This shaft passes the drive from one rubber track to the next in the swinging front frame of a toy crawler. Positions count from the crawler's middle plane.

It turns directly in round 3.15 mm holes in two plastic beams, at 30 to 33.5 mm and at 58.5 to 62 mm. Two push-on sprockets must turn with it. One sits between the beams; the other is outside them, with its track centred at 72 mm, and its blind socket ends at 80.8 mm. Sprocket sockets are hexagons for 2.6 mm across flats. Inward there is free room to the middle plane.

With the motor stalled, the outer track pulls with 26 N and the shaft carries 0.43 N m. It normally turns at up to 60 rpm, dry and sometimes dusty. Each crawler has two, so plan for 40,000 a year.

The shaft has to drive sprockets and also run in round holes. A plain hexagon does both: 2.6 mm across flats is 3.0 mm over the corners, which turns freely in 3.15 mm. No journals need to be turned.

The outer track overhangs the middle of its beam by 11.75 mm, so 26 N gives 306 N mm of bending, or about 170 MPa. The 0.43 N m adds about 130 MPa of shear. Together that is some 280 MPa, too much for plastic or soft brass but fine for drawn C45 steel.

Drawn hexagon wire is sawn to 60 mm. From 80.5 mm at the outer end it reaches to 20.5 mm, through both beams. Both ends are chamfered so that they enter the sockets without shaving them. Zinc plating keeps off rust.

The part in OpenSCAD (millimetres):

```openscad
// Stub shaft. z = 0 is its outer end, 80.5 mm from the crawler's middle plane; z runs inward.

$fn = 96;

HEX_AF = 2.6;
SHAFT_CHAMFER = 0.3;
STUB_SHAFT_L = 60;

module hexagon(across_flats) {
    circle(r = across_flats / 2 / cos(30), $fn = 6);
}

length = STUB_SHAFT_L;

r = HEX_AF / 2 - SHAFT_CHAMFER / 2;

intersection() {
    linear_extrude(length) hexagon(HEX_AF);
    rotate_extrude()
        polygon([[0, 0], [r, 0], [r + 1, 1], [r + 1, length - 1], [r, length], [0, length]]);
}
```
